Requirements for the core sheet of a permanent-magnet rotor:

- The core is 102 mm long and carries two rows of twelve magnets. Each magnet is 50.8 x 10 x 3 mm with a flat underside, whose long edges are chamfered 0.3 mm, and a top crowned to a radius of 16 mm. It is glued on, and is covered by a 0.3 mm band.
- The rotor turns in a 52 mm bore with 0.5 mm of air all round.
- One row must stand 5° round from the other, to even out cogging. We want a single sheet pattern for both.
- Shaft: ground to 24.06 mm, with a keyway 4 mm wide and 1.25 mm deep at the top (+y). The core is pressed on.
- 22 Nm peak, 4,000 rpm.

Background: the magnets turn with the core, so its flux hardly changes. About half a million sheets are needed each year.

Since the flux is steady, thin electrical steel would gain little. I use plain DC01, 1 mm thick, which keeps the number of sheets to punch and bond low.

Twelve flats lie 22.2 mm from the axis: with magnet and band that makes 25.5 mm, and 0.5 mm of air is left. Between the flats stand nibs, 1.5 mm wide, that leave 10.3 mm for each magnet and set its place while the glue cures.

The bore is 24 mm, held to ±0.03 mm, for 0.03 to 0.09 mm of press fit. A tab of 3.8 x 1.1 mm sits in the keyway. The flats are turned 2.5° from this tab, so a row laid upside down stands 5° from the other and one die makes both.

Six 4 mm holes take out some mass, and two of them take the die's pilots.

CAD program (build123d, mm):

```python
"""Rotor lamination."""

import math
from build123d import *

POLES = 12
STAGGER = 5
CORE_SHEET_T = 1  # the flux stands still in the rotor, so plain thick sheet serves
CORE_R = 0.5  # at the corners of the punches
CORE_FLAT = 22.2
CORE_BORE = 24
NIB = (1.5, 23.8)  # width, radius of the tip
TAB = (3.8, 1.1)  # clocks the rows, and keys them behind the press fit
CORE_HOLES = (6, 4, 33)  # count, diameter, circle


def turned_by(point, degrees):
    a = math.radians(degrees)
    return (point[0] * math.cos(a) - point[1] * math.sin(a), point[0] * math.sin(a) + point[1] * math.cos(a))


def polar(radius, degrees):
    return turned_by((radius, 0), degrees)


def rounded_outline(corners):
    """A face from (x, y, radius) corners."""
    with BuildSketch() as s:
        Polygon(*[c[:2] for c in corners], align=None)
        for radius in {c[2] for c in corners} - {0}:
            fillet([v for v in s.vertices() if any(c[2] == radius and math.dist(c[:2], (v.X, v.Y)) < 1e-4 for c in corners)], radius)
    return s.sketch


def core_corners():
    """Twelve flats with a nib between each two. They stand half the stagger off the tab, so that a row laid upside down is staggered."""
    width, tip = NIB
    half = math.radians(180 / POLES)
    foot = (CORE_FLAT - width / 2 * math.sin(half)) / math.cos(half)
    nib = [(foot, -width / 2), (tip, -width / 2), (tip, width / 2), (foot, width / 2)]
    return [(*turned_by(corner, STAGGER / 2 + (k + 0.5) * 360 / POLES), CORE_R) for k in range(POLES) for corner in nib]


def core_bore():
    with BuildSketch() as s:
        Circle(CORE_BORE / 2)
        with Locations((0, CORE_BORE / 2)):
            RectangleRounded(TAB[0], 2 * TAB[1], CORE_R, mode=Mode.SUBTRACT)
    return s.sketch


CORE_VENTS = [polar(CORE_HOLES[2] / 2, k * 360 / CORE_HOLES[0]) for k in range(CORE_HOLES[0])]

outline, bore = rounded_outline(core_corners()), core_bore()
with BuildPart() as p:
    with BuildSketch():
        add(outline)
        add(bore, mode=Mode.SUBTRACT)
        with Locations(CORE_VENTS):
            Circle(CORE_HOLES[1] / 2, mode=Mode.SUBTRACT)
    extrude(amount=CORE_SHEET_T)

result = p.part
```
